The thigh of a walking robot is swung about its hip axis by a ball screw, and this part takes the push and passes it to the thigh. Measure from the hip axis: x across the leg, y back, z up. The nut's carrier, 25 mm wide, swings on two short 8 mm pin journals at y 31.4, z 10.2, one from each side, because the screw runs between them. Flat cheeks close the ends at x ±54, between y −6 and 12 and below z −38. A rail lies on the front at y −6, screwed at x 18 or −18, z −48. The knee's drive needs the space |x| < 36 below z −66, and down there also |x| < 43 behind y 9, while the lever slides past it sideways. The push peaks at 2.27 kN, which is 75 N m at the hip. Two are needed a year, for a dry laboratory.

The push arrives in the middle and must leave at both ends, so the part is a cross beam with two lugs. I mill it from 6061-T6; two pieces a year justify no forging or casting.

The lugs are 8 mm thick and 26 mm apart, which leaves the carrier 0.5 mm a side. Each carries 1.14 kN. Even if that came square to the lug, 60 mm from its root, the stress is 1,140 × 60 / (8 × 20.8² / 6) = 119 MPa. Each lug has a 10 mm seat for a stepped pin and an M3 thread for the screw that locks it.

The beam is 18 mm deep with a 20 mm high web. Two feet reach down to z −80, so that the dowels in each end stand 33 mm apart. With the hip well bent, the push passes 75 mm from their middle: 2.27 kN × 75 mm / 2 / 33 mm = 2.58 kN a dowel, and with a quarter of the push itself 3.15 kN at most. That is 160 MPa of shear in a hardened 5 mm dowel and, over 8 mm of depth, a mean 79 MPa on its hole; both hold. Two M6 threads between them only clamp. The feet's rear edges are cut back 3.5 mm, to pass the knee's drive in assembly.

CAD program (FreeCAD, mm):

```python
"""Hip lever. Top member of the thigh, with the lever on which the screw above it pushes."""

import math
import FreeCAD as App
import Part
from FreeCAD import Vector

PITCH = {4: 0.7, 6: 1}
LEAD_IN = 0.5
PRESS = 0.02
RAIL_T = 14
HALF = 66
LEG_FRONT = -20
BEAM_FRONT = LEG_FRONT + RAIL_T
RAIL_X = -18
CHEEK_T = 12
BEAM_BACK, BEAM_TOP, BEAM_WEB, BEAM_BOTTOM, BEAM_FOOT = 12, -38, -58, -80, 16
BEAM_Y, BEAM_REBATE = (BEAM_FRONT + BEAM_BACK) / 2, (7, 3.5)  # rebate: width and depth of the cut that lets the hip lever's feet pass the knee's drive in assembly
BEAM_SCREWS, BEAM_DOWELS, DOWEL = (-52, -66), (-42.5, -75.5), 5  # the dowels carry the joint's torque
BEAM_HALF = HALF - CHEEK_T
FORK_IN, FORK_OUT, FORK_R, FORK_BLEND, LEVER = 13, 21, 9, 6.5, 33
LEVER_SHANK = 10
FORK_MIDDLE = (FORK_IN + FORK_OUT) / 2
LEVER_ANGLE = 18  # above the horizontal, behind the joint
X, Y = Vector(1, 0, 0), Vector(0, 1, 0)


def polar(r, angle):
    return Vector(0, r * math.cos(math.radians(angle)), r * math.sin(math.radians(angle)))


def around(*circles):
    """The face that a string drawn anticlockwise round circles (y, z, r) encloses; r 0 is a corner, r < 0 a hollow blend."""
    normals = []
    for a, b in zip(circles, circles[1:] + circles[:1]):
        dy, dz = b[0] - a[0], b[1] - a[1]
        normals.append(math.degrees(math.atan2(dz, dy) - math.acos(round((a[2] - b[2]) / math.hypot(dy, dz), 12))))
    edges = []
    for k, (y, z, r) in enumerate(circles):
        before, after, (u, v, s) = normals[k - 1], normals[k], circles[(k + 1) % len(circles)]
        turn = (after - before) % 360 if r > 0 else -((before - after) % 360)
        if r:
            edges.append(Part.Arc(*[Vector(0, y, z) + polar(r, before + turn * f) for f in (0, 0.5, 1)]).toShape())
        start, end = Vector(0, y, z) + polar(r, after), Vector(0, u, v) + polar(s, after)
        if (end - start).Length > 0.001:
            edges.append(Part.LineSegment(start, end).toShape())
    return Part.Face(Part.Wire(edges))


def opening(half, y0, y1, r):
    """The space between the feet, with rounded corners."""
    bottom = BEAM_BOTTOM - 10
    box = Part.makeBox(2 * half, y1 - y0, BEAM_WEB - bottom, Vector(-half, y0, bottom))
    corners = [e for e in box.Edges if abs(e.CenterOfMass.y - (y0 + y1) / 2) < 0.01]
    return box.makeFillet(r, corners)


def drilled(p, way, d, depth):
    """A blind hole that ends in the drill's point."""
    return [
        Part.makeCylinder(d / 2, depth, p, -way),
        Part.makeCone(d / 2, 0, 0.18 * d, p - way * depth, -way),
    ]


def tapped(p, way, m, depth):
    """A blind thread, with the tap drill two pitches deeper."""
    core, end = (m - PITCH[m]) / 2, depth + 2 * PITCH[m]
    return [
        Part.makeCylinder(m / 2, depth, p, -way),
        Part.makeCylinder(core, end - depth, p - way * depth, -way),
        Part.makeCone(core, 0, 0.36 * core, p - way * end, -way),
    ]


def seat(p, way, d, depth, lead_in=LEAD_IN):
    """An H7 bore with a lead-in."""
    return [
        Part.makeCone(d / 2 + lead_in, d / 2, lead_in, p, -way),
        Part.makeCylinder(d / 2, depth - lead_in, p - way * lead_in, -way),
    ]


def fork(face):
    """The two lugs that hold a nut carrier."""
    return [face.translated(X * start).extrude(X * (FORK_OUT - FORK_IN)) for start in (-FORK_OUT, FORK_IN)]


def pin_holes(centre, along, way):
    """The seats of a fork's two lever pins, and the threads of their set screws."""
    holes = []
    for s in (-1, 1):
        holes += seat(centre + along * (s * FORK_OUT), along * s, LEVER_SHANK, FORK_OUT - FORK_IN)
        holes.append(Part.makeCylinder(1.5, FORK_R, centre + along * (s * FORK_MIDDLE) + way * FORK_R, -way))
    return holes


pin = polar(LEVER, LEVER_ANGLE)
root = -50

beam = Part.makeBox(2 * BEAM_HALF, BEAM_BACK - BEAM_FRONT, BEAM_TOP - BEAM_BOTTOM, Vector(-BEAM_HALF, BEAM_FRONT, BEAM_BOTTOM))
half = BEAM_HALF - BEAM_FOOT
beam = beam.cut(opening(half, BEAM_FRONT, BEAM_BACK, 7))
beam = beam.cut(opening(half + BEAM_REBATE[0], BEAM_BACK - BEAM_REBATE[1], BEAM_BACK, 7))

lug = around(
    (BEAM_FRONT, BEAM_TOP, 0),
    (BEAM_FRONT, BEAM_WEB, 0),
    (BEAM_BACK, BEAM_WEB, 0),
    (BEAM_BACK + FORK_BLEND, root, -FORK_BLEND),
    (pin.y, pin.z, FORK_R),
)
beam = beam.fuse(fork(lug)).removeSplitter()

holes = pin_holes(pin, X, Y)
for s in (-1, 1):
    for h in BEAM_SCREWS:
        holes += tapped(Vector(s * BEAM_HALF, BEAM_Y, h), X * s, 6, 11.5)
    for h in BEAM_DOWELS:
        holes += drilled(Vector(s * BEAM_HALF, BEAM_Y, h), X * s, DOWEL - PRESS, 10)
    holes += tapped(Vector(s * RAIL_X, BEAM_FRONT, (BEAM_TOP + BEAM_WEB) / 2), -Y, 4, 9)

result = beam.cut(holes).removeSplitter()
Part.show(result)
```
